Where busbars leave their duct, a narrow slot remains between the side of the stack and the edge of an end plate. Close it, and keep the plate's sharp edge off the insulation.
- The stack's side is flat and 66.2 mm high.
- The plate's edge stands 3.2 mm from it. The plate is 2 mm thick at one end of the duct and 3 mm at the other, measured outward from the duct's end.
- Bars begin to turn outward about 5 mm past the duct's end.
- The plates are pushed in from the side and screwed down, so the seal must stay in place by itself before that.
- Warm, indoor air. 6,000 a year, one size for all places.

A plain strip of EPDM rubber does all four places. It is cut on a steel-rule die from 4 mm sheet with an adhesive back, so it stays on the stack while the plates come in.

In the 3.2 mm slot the rubber is pinched by 0.8 mm, or 20%. That is enough to seal.

The strip is 66.2 mm long, the full height of the stack, and 5 mm wide. That covers the thicker plate's 3 mm edge with 2 mm to spare and stops about where the bars begin to turn. A width above the sheet's thickness also lets the die cut it cleanly.

The model, in build123d:

```python
"""Throat seal."""

from build123d import *

BAR_W = 65
FILM = 0.6  # four layers of 125 um polyester with their adhesive
STACK_EDGE = BAR_W / 2 + FILM
FILLER_T = 4
FILLER_H = 5

with BuildPart() as seal:
    Box(2 * STACK_EDGE, FILLER_H, FILLER_T, align=(Align.CENTER, Align.MIN, Align.MIN))

result = seal.part
```
